Anyone near the mower must be able to stop it with a slap of the hand. This part is the button.

It slides in a console opening centred at x=−115 mm, y=0, measured from the ground under the rear axle. The opening is 29.4 × 73 mm with 5 mm corners, and runs from z=270 to z=277. Over its lowest 0.8 mm it flares to 31 × 74.6 mm, which leaves room for a radius at the root of a flange. The console's lower edge is the upward stop.

Below, the lid offers a floor at z=252.5. A return spring stands on it, 15 mm outside, 13.2 mm inside and 21.5 mm long when fitted. Under that floor a sensor reads an 8 × 3 mm magnet, which the button must carry on the spring's axis, south pole down. Travel is 3 mm, and the lid should take the blow; allow 200 N. It must be easy to see and work in rain. One per mower, 4,000 a year.

I mould the button in red ASA, hollow, with walls about 2 mm thick. It measures 29 × 72 mm, so it runs with about 0.2 mm a side across and 0.5 mm at the ends. The top rises from its rear edge to z=289, so a hand finds it 12 mm above the console's opening.

A flange 2 mm wide, with its top at z=270, stops it under the console.

A central post goes down through the spring. It is 11.6 mm across at its foot, which clears the spring's 13.2 mm bore. The foot stands 3 mm above the lid's floor and holds the magnet, glued into an 8.1 mm seat. It therefore sets the travel and passes the blow to the lid: 200 N on its 54 mm² ring is about 4 MPa. In a seat only 3 mm deep the magnet lies level with the ring, and a 0.1 mm film of glue behind it makes the brittle magnet stand 0.1 mm proud and land first. The seat is therefore 3.3 mm deep, with the magnet glued in against its end: behind the same film it stays 0.2 mm back from the ring. The sensor reads it from that much further off, over the same 3 mm of travel.

A thin rib across the inside ends at z=274, which gives the spring its 21.5 mm. Inside corners have a 1 mm radius.

The model, in build123d:

```python
"""Stop button."""

import math
from build123d import *

DRAFT = math.tan(math.radians(1))
WIDE = 400  # further than anything reaches to either side
BOSS = 8.6
TROUGH_Z = 252.5  # the lid's floor under the button
MAGNET_H = 3
MAGNET_SEAT = 8.1


def oblong(x, y, length, width, r=0):
    return tuple((x + a * length / 2, y + b * width / 2, r) for a, b in ((-1, -1), (1, -1), (1, 1), (-1, 1)))


def outline(points, grow=0.0):
    """A closed line through corners (u, v) or (u, v, radius), moved outward by grow."""
    corners = [Vector(p[0], p[1]) for p in points]
    hand = math.copysign(1, sum(a.cross(b).Z for a, b in zip(corners, corners[1:] + corners[:1])))
    ends = []
    for k, c in enumerate(corners):
        a, b = (c - corners[k - 1]).normalized(), (corners[(k + 1) % len(corners)] - c).normalized()
        turn = math.atan2(a.cross(b).Z, a.dot(b))
        c += Vector(a.Y + b.Y, -a.X - b.X) * (hand * grow / (1 + a.dot(b)))
        r = max(points[k][2] + grow * hand * math.copysign(1, turn), 0.2) if len(points[k]) > 2 and points[k][2] else 0
        reach = r * abs(math.tan(turn / 2))
        ends.append((c - a * reach, c + (b - a).normalized() * (r / math.cos(turn / 2) - r), c + b * reach) if r else (c,))
    edges = []
    for end, following in zip(ends, ends[1:] + ends[:1]):
        edges += [Edge.make_three_point_arc(*end)] if len(end) > 1 else []
        edges.append(Edge.make_line(end[-1], following[0]))
    return Wire(edges)


def drafted(points, z0, z1, grow0=0.0, grow1=None, plane=Plane.XY):
    """An outline raised from z0 to z1; unless told otherwise it narrows by one degree a side."""
    grow1 = grow0 - abs(z1 - z0) * DRAFT if grow1 is None else grow1
    if grow0 == grow1:
        return Solid.extrude(plane.offset(z0) * Face(outline(points, grow0)), plane.z_dir * (z1 - z0))
    return Solid.make_loft([plane.offset(z) * outline(points, grow) for z, grow in ((z0, grow0), (z1, grow1))], ruled=True)


def across(points, grow=0.0, half=WIDE):
    """A side view, drawn through from side to side."""
    return drafted(points, -half, half, grow, grow, Plane.XZ)


def under(line, drop=0.0):
    """All that lies under a side-view line."""
    return across((*((p[0], p[1] - drop, *p[2:]) for p in line), (line[-1][0], -20), (line[0][0], -20)))


def peg(at, z0, z1, d0, d1=None, plane=Plane.XY):
    """A boss, pin or hole from z0 to z1; unless told otherwise it narrows by one degree a side."""
    d1 = d0 - 2 * abs(z1 - z0) * DRAFT if d1 is None else d1
    base = Plane(plane.from_local_coords((at[0], at[1], z0)), x_dir=plane.x_dir, z_dir=plane.z_dir * math.copysign(1, z1 - z0))
    return Solid.make_cylinder(d0 / 2, abs(z1 - z0), base) if d0 == d1 else Solid.make_cone(d0 / 2, d1 / 2, abs(z1 - z0), base)


def bore(at, z0, z1, d, plane=Plane.XY):
    return peg(at, z0, z1, d, d, plane)


def boss(at, face, root, d=BOSS, plane=Plane.XY):
    """A round post, d across at its face and thicker toward its root."""
    return peg(at, face, root, d, d + abs(root - face) * DRAFT * 1.2, plane)


def rib(a, b, root, tip, thick=2.2):
    """A rib from a to b in plan, standing on z = root."""
    way, lean = Vector(*b) - Vector(*a), abs(tip - root) * DRAFT * 0.6
    base = Plane((*a, root), x_dir=way, z_dir=way.cross(Vector(0, 0, tip - root)))
    return Solid.make_wedge(way.length, abs(tip - root), thick, lean, lean, way.length - lean, thick - lean, base.offset(-thick / 2))


def inside_corners(piece):
    """The edges in which two faces of a piece meet in a sharp inside corner."""
    flanks = {}
    for face in piece.faces():
        for edge in face.edges():
            flanks.setdefault(edge, []).append((edge, face))
    pairs = [pair for pair in flanks.values() if len(pair) == 2]
    return ShapeList(edge for (edge, a), (_edge, b) in pairs if a.normal_at(edge @ 0.5).cross(b.normal_at(edge @ 0.5)).dot(edge % 0.5) < -0.3)


STOP_X, STOP, STOP_TRAVEL, STOP_FLANGE_Z, STOP_TOP = -115, (29, 72), 3, 270, 289
STOP_COVE = 1  # the button's inside corners
STOP_SPRING = (15, 0.9, 21.5)  # outside, wire, fitted length

cap, seat, foot = oblong(STOP_X, 0, *STOP, 5), TROUGH_Z + STOP_SPRING[2], TROUGH_Z + STOP_TRAVEL
slope = ((STOP_X - 20, 275), (STOP_X + 3, STOP_TOP, 5), (STOP_X + 20, STOP_TOP))
with BuildPart() as button:
    add(drafted(cap, STOP_FLANGE_Z - 1, STOP_TOP + 1, 0, -0.2) & under(slope))
    add(drafted(cap, STOP_FLANGE_Z - 2, STOP_FLANGE_Z, 2))
    add(drafted(cap, STOP_FLANGE_Z - 2, STOP_TOP, -2, -2.2) & under(slope, 2.3), mode=Mode.SUBTRACT)
    add([boss((STOP_X, 0), foot, STOP_TOP, 11.6) & under(slope, 1), rib((STOP_X, 1 - STOP[1] / 2), (STOP_X, STOP[1] / 2 - 1), STOP_TOP - 3, seat, 1.6)])
    fillet(inside_corners(button), STOP_COVE)
    add(peg((STOP_X, 0), foot, STOP_TOP, 7.6) & under(slope, 2.3), mode=Mode.SUBTRACT)
    add(bore((STOP_X, 0), foot, foot + MAGNET_H + 0.3, MAGNET_SEAT), mode=Mode.SUBTRACT)  # deeper than the magnet and its glue, so that the ring lands first

result = button.part
```
